A steered wheel unit turns under a fixed carrier plate. If the steering control fails, two fixed pins must stop it at 95 degrees to each side.

- The pin hangs from the underside of the 15 mm carrier, 165 mm from the steering axis, on one M12 screw from above through a 13.5 mm hole.
- The arm that strikes it is a 15 mm plate, from 36 to 51 mm below the carrier.
- The blow falls on a bought polyurethane sleeve, 33 mm outside, 24.3 mm bore, 51 mm long, which the pin must hold for good.
- The steering drive pushes the arm against it with up to 2.0 kN.
- Dry shop air with grinding dust.
- Yearly need: 240.

The 2.0 kN act about 43 mm below the carrier: 86 N m at the pin's root. A 25 mm pin with an M12 thread in it sees about 60 MPa, so free-cutting steel is strong enough, and it turns quickly.

The body is 51 mm long, as long as the sleeve. At 25 mm it is 0.7 mm over the sleeve's bore and grips it. A head at the lower end, 3 mm thick and 31 mm across, keeps the sleeve from creeping off; it is smaller than the sleeve and lies below the arm, so the arm meets only polyurethane.

The flat upper face is drawn against the carrier. To resist tipping, the screw must hold 86 N m / 12 mm = 7.2 kN (the face ends at a 0.5 mm chamfer), far below what an M12 clamps. The thread is 20 mm deep. The pin is turned, tapped and parted off in one run, then zinc-plated.

The model, in OpenSCAD:

```openscad
// Steering stop, head down. z = 0 is the top of the head; the carrier's underside is at z = 51.

$fn = 96;

FORK_Z = 262;
FORK_T = 15;
RING_H = 35;
RING_STEP = 5;
SEAT = 2;
STOP_PIN_D = 25;
BUFFER_D = 33;
PITCH = 1.75;  // M12
FORK_TOP = FORK_Z + FORK_T;
RING_Z = FORK_TOP - SEAT;
CARRIER_Z = RING_Z + RING_STEP + RING_H - SEAT;
length = CARRIER_Z - FORK_Z;
eps = 0.01;

// Blind threads that run down from the plane; the core hole is three pitches deeper.
module tapped(d, depth) {
    translate([0, 0, -depth])
        cylinder(d = d, h = depth + eps);
    translate([0, 0, -depth - 3 * PITCH])
        cylinder(d = d - PITCH, h = depth + 3 * PITCH + eps);
}

module stop_pin() {
    rotate_extrude()
        polygon([
            [0, -3],
            [BUFFER_D / 2 - 1, -3],
            [BUFFER_D / 2 - 1, 0],
            [STOP_PIN_D / 2, 0],
            [STOP_PIN_D / 2, length - 0.5],
            [STOP_PIN_D / 2 - 0.5, length],
            [0, length]
        ]);
}

difference() {
    stop_pin();
    translate([0, 0, length])
        tapped(12, 20);
}
```
